This cover closes one cheek of a robot's shoulder, over the end of a motor and a moving loop of cables. It keeps out coolant and swarf, takes knocks and carries nothing.

Coordinates are x forward from the base axis, y outward from the shoulder's mid-plane, z up from its underside. The shoulder joint's axis is at x 30, z 182.

- Seat: flat, at y 92, under a gasket squeezed to 0.85 mm. Its edge, which the cover continues, is an arc of 81 mm radius about the joint over the top, and narrows to x ±67 at a step at z 22.
- M4 threads: six on a 72 mm radius about the joint, every 45° from 30° below forward; four more at x/z 62/99, −58/99, −46/33 and 46/33.
- Inside: the motor, 72 mm across at its end, reaches y 126; the cables reach about y 136 within 50 mm of the axis. The joint's flange, 146 mm across, stands 6 mm above the seat, with an 18 mm scallop round each of the six upper threads. A comb that holds the cables reaches y 102 between z 68 and 80.

300 a year, painted to match the cast shoulder.

A deep, domed shell at 300 a year doesn't pay for a die, and it has to match a cast shoulder, so it is sand cast in A356 with a 4 mm wall. The seat and foot are then milled.

The dome stands out to about y 146, which clears the motor and follows the room that the cable loop needs. The foot stops 0.4 mm above the shoulder's step, so the cover seats on its gasket and not on its edge.

The face curves in toward the foot, so screws of one length would stand proud there or be buried higher up. Their heads sit 32.5, 17.5 or 4.5 mm above the shoulder's seat, in 12 mm wells. Each screw has a 16 mm boss that runs out into the wall and carries the clamping force straight to the gasket. The boss is four times as thick as the wall and freezes after it, so the foundry must feed it from a riser or chill it. A shallow oval hollow lies low in the face.

Parallel to the draw, the sides of the bosses and the inner face of the foot would tear the sand over a depth of up to 40 mm, so they have 1.5° of draft. A boss is 16 mm thick at its screw's head, which leaves 2 mm round the well, and slims toward the gasket, to 14.3 mm under the longest screws. If it grew from 16 mm at the gasket instead, it would take up to 0.8 mm a side from the cables that pass it. The foot thickens outward by 0.5 mm.

CAD program (build123d, mm):

```python
"""Far shoulder cover."""

import math
from functools import cache
from typing import NamedTuple
from build123d import *

SHOULDER_Z = 243  # floor to the shoulder's underside
J2_X, J2_Z = 30, 425  # the shoulder joint's axis: in front of the base axis, and above the floor
DRAFT = 1.5  # degrees, on cast faces
LEAN = math.tan(math.radians(DRAFT))
STOCK = 2
GASKET_GAP = 0.85
SEAM = 0.4  # between a cover's edge and the step that it lies against
METRIC = {3: (0.5, 3.4, 5.5, 6), 4: (0.7, 4.5, 7, 8), 5: (0.8, 5.5, 8.5, 10), 6: (1, 6.6, 10, 11), 8: (1.25, 9, 13, 15), 10: (1.5, 11, 16, 18)}
FINE_PITCH = 1.5  # of threads that METRIC doesn't list
J2_UP = J2_Z - SHOULDER_Z
CHEEK_R = 84
CHEEK_OUT = 92
CHEEK_FRONT = [(82, 106), (75, 82), (77, 69)]  # the neck under the cheek
CHEEK_RAMP = (140, 20)  # the slope in front of the cheeks ends here
CHEEK_REAR = [(-90, 92), (-122, 28)]
CHEEK_CROWN = [(0, 0), (46, 1.1), (92, 2.8), (134, 8.5), (156, 14)]  # y, and how far the outline has drawn in there
FLANK = [(-6, 0, 114, 114), (12, 0, 114, 114), (30, 0, 114, 114), (48, 0.5, 114.5, 114.5), (66, 3, 118, 117.5), (84, 10, 126, 122.5), (105, 20, 138, 129),
         (128, 29, 158, 137), (155, 33, 178, 143.5), (182, 33, 190, 146), (212, 32, 190, 144), (242, 31, 188, 137.5), (272, 30, 186, 126)]
SLOT_Z = 70  # the bosses of screws below this height run down to the foot
COVER_FOOT, COVER_WALL, COVER_BOSS_D, COVER_NOTCH_D, CHEEK_ROUND = 22, 4, 16, 12, 7
COVER_RING_R, COVER_RING_STEP, COVER_RING_START = 72, 45, -30
COVER_MID_AT, COVER_LOW_AT = [(62, 99)], [(-58, 99), (-46, 33), (46, 33)]
DIMPLE_AT, DIMPLE, DIMPLE_Y = (0, 72), (25, 10), 111
SUB, KEEP = Mode.SUBTRACT, Mode.INTERSECT
BIG = 600  # larger than any link
X = Vector(1, 0, 0)
Y = Vector(0, 1, 0)


def polar(r, angle, centre=(0, 0)):
    return centre[0] + r * math.cos(math.radians(angle)), centre[1] + r * math.sin(math.radians(angle))


def spot(frame, point, up, x=None):
    """A place in a link's frame, with its z along up."""
    return frame * Plane(point, x_dir=x or (Y if abs(up.X) > 0.9 else X), z_dir=up).location


def on_side(frame, points, y, up):
    return [spot(frame, (x, y, z), up) for x, z in points]


BASE = Rot(0, 0, -90)
SHOULDER = BASE * Pos(0, 0, SHOULDER_Z)


class Screws(NamedTuple):
    """A set of ISO 4762 screws. Each foot lies in the mouth of a thread, with its z toward the head."""
    size: int
    length: float
    grip: float
    feet: list
    through: float = 0  # thickness of a wall that is tapped right through
    button: bool = False  # ISO 7380

    @property
    def pitch(self):
        return METRIC[self.size][0] if self.size in METRIC else FINE_PITCH

    @property
    def thread(self):
        return math.ceil(2 * (self.through + 2 * self.pitch if self.through else self.length - self.grip + 1.6 * self.pitch)) / 2

    @property
    def drilled(self):
        return self.thread + math.ceil(4 * self.pitch) / 2

    @property
    def seats(self):
        return [foot * Pos(0, 0, self.grip) for foot in self.feet]


COVER_RING_AT = [polar(COVER_RING_R, COVER_RING_START + k * COVER_RING_STEP, (J2_X, J2_UP)) for k in range(6)]
COVER_SCREWS = {way: [Screws(4, length, grip, on_side(SHOULDER, points, way * CHEEK_OUT, Y * way))
                      for points, length, grip in ((COVER_RING_AT, 40, 32.5), (COVER_MID_AT, 25, 17.5), (COVER_LOW_AT, 12, 4.5))] for way in (-1, 1)}


def side(y):
    """The plane at y on which a sketch has the link's x and z."""
    return Plane((0, y, 0), x_dir=(1, 0, 0), z_dir=(0, -1, 0))


def level(z):
    return Plane.XY.offset(z)


def patch(u0, u1, v0, v1, r=0):
    """A rectangle between these bounds, with corners of radius r."""
    with BuildSketch() as sketch:
        with Locations(((u0 + u1) / 2, (v0 + v1) / 2)):
            RectangleRounded(abs(u1 - u0), abs(v1 - v0), r) if r else Rectangle(abs(u1 - u0), abs(v1 - v0))
    return sketch.sketch


def along_y(sketch, y0, y1, mode=Mode.ADD):
    return extrude(side(y0) * sketch, y1 - y0, dir=(0, 1, 0), mode=mode)


def seen_from(frame, places):
    back = frame.inverse()
    return [back * place for place in places]


def revolved(*sections, less=()):
    """Sections in r and z, swung about z."""
    with BuildPart() as body:
        with BuildSketch(Plane.XZ):
            add(sections)
            for section in less:
                add(section, mode=SUB)
        revolve(axis=Axis.Z)
    return body.part


def rings(*rows):
    """Sections of rings: rows of inner diameter, outer diameter, from z, to z."""
    return [patch(d0 / 2, d1 / 2, z0, z1) for d0, d1, z0, z1 in rows]


def stepped_holes(frame, *patterns):
    """Each pattern is its places, and rows of diameter, from z, to z; frame is where the piece lies."""
    forms = [(places, revolved(*rings(*[(0, *row) for row in rows]))) for places, rows in patterns]
    add([place * form for places, form in forms for place in seen_from(frame, places)], mode=SUB)


def cleared(frame, *sets, sunk=0, wide=0):
    """Clearance holes; sunk is the height of the counterbores over the heads' seats, wide their diameter if it isn't the usual."""
    stepped_holes(frame, *[(s.seats, [(METRIC[s.size][1], -s.grip - 0.1, 0.1), *[(wide or METRIC[s.size][3], 0, sunk)] * (sunk > 0)]) for s in sets])


def shared(faces, others):
    """The edges in which two sets of faces meet."""
    return [edge for edge in faces.edges() if edge in others.edges()]


def crowned(outline, rows, wall=0, mid=0, ruled=False):
    """A body whose side outline is fullest on the parting plane and draws in toward both sides."""
    with BuildPart() as body:
        for way in (1, -1):
            loft([side(mid + way * y) * outline(inset + wall) for y, inset in rows], ruled=ruled)
    return body.part


def cheek_outline(inset=0):
    centre, r = (J2_X, J2_UP), CHEEK_R - inset
    front = [(x - inset, z) for x, z in CHEEK_FRONT]
    rear = [(x + inset, z) for x, z in CHEEK_REAR]
    ramp = (CHEEK_RAMP[0] - inset, CHEEK_RAMP[1] - inset)
    fall = Vector(*ramp) - Vector(*front[-1])
    with BuildSketch() as sketch:
        with BuildLine():
            CenterArc(centre, r, -28, 190)
            Spline(polar(r, -28, centre), *front, tangents=(polar(1, -118), fall.normalized() + Vector(0, -0.6)))
            Polyline(front[-1], ramp, (ramp[0], -20), (rear[1][0] - 12, -20))
            Spline((rear[1][0] - 12, -20), *rear[::-1], polar(r, 162, centre))
        make_face()
    return sketch.sketch


@cache
def shoulder_form(wall=0):
    """Shoulder and both its covers as one body: the cheeks' outline, cut to the flanks."""
    with BuildPart() as form:
        for z, x, a, b in FLANK:
            with BuildSketch(level(z)):
                with Locations((x, 0)):
                    Ellipse(a - wall, b - wall)
        loft()
        add(crowned(cheek_outline, CHEEK_CROWN, wall), mode=KEEP)
        if not wall:
            flank = form.faces().sort_by(SortBy.AREA)[-1]
            fillet([e for e in shared(flank, form.faces() - [flank]) if e.center().Z > 0], CHEEK_ROUND)
    return form.part


ALL = patch(-BIG, BIG, -BIG, BIG)


def dimple(wall=0):
    a, b = DIMPLE
    with BuildPart() as hollow:
        for y, grow in ((DIMPLE_Y - wall, wall), (DIMPLE_Y + 24, wall + 17)):
            with BuildSketch(side(-y)):
                with Locations(DIMPLE_AT):
                    Ellipse(a + grow, b + grow / 2)
        loft()
    return hollow.part


def cover_bosses():
    """The bosses of a shoulder cover's screws, each run out to the wall. With their draft they have their full thickness at the heads, and are slimmer at the gasket."""
    outward = [(p, math.degrees(math.atan2(p[1] - J2_UP, p[0] - J2_X))) for p in COVER_RING_AT]
    outward += [((x, z), -90 if z < SLOT_Z else 0 if x > 0 else 180) for x, z in COVER_MID_AT + COVER_LOW_AT]
    grips = [screws.grip for screws in COVER_SCREWS[-1] for _ in screws.feet]
    with BuildPart() as bosses:
        for (point, angle), grip in zip(outward, grips):
            for y in (CHEEK_OUT - STOCK, BIG / 4):
                with BuildSketch(side(-y)):
                    SlotCenterPoint(polar(COVER_BOSS_D, angle, point), point, COVER_BOSS_D + 2 * LEAN * (y - CHEEK_OUT - grip))
            loft(ruled=True)
    return bosses.part


def shoulder_cover_form(foot=COVER_FOOT + SEAM):
    with BuildPart() as form:
        add(shoulder_form())
        along_y(patch(-BIG, BIG, foot, BIG), STOCK - CHEEK_OUT - GASKET_GAP, -BIG, KEEP)
        add(dimple(), mode=SUB)
    return form.part


def shoulder_cover_room():
    with BuildPart() as room:
        add(shoulder_form(COVER_WALL))
        # the draft is for the foot's inner face; the other sides lie far outside
        extrude(side(2 * STOCK - CHEEK_OUT) * patch(-BIG, BIG, COVER_FOOT + SEAM + COVER_WALL, BIG), BIG, dir=-Y, taper=DRAFT, mode=KEEP)
        add(dimple(COVER_WALL), mode=SUB)
        add(cover_bosses(), mode=SUB)
    return room.part


@cache
def shoulder_cover():
    with BuildPart() as cover:
        add(shoulder_cover_form())
        add(shoulder_cover_room(), mode=SUB)
        along_y(ALL, 0, -CHEEK_OUT - GASKET_GAP, SUB)
        cleared(SHOULDER, *COVER_SCREWS[-1], sunk=25, wide=COVER_NOTCH_D)
    return cover.part


with BuildPart() as cover:
    add(shoulder_cover())
    mirror(about=Plane.XZ, mode=Mode.REPLACE)

result = cover.part
```
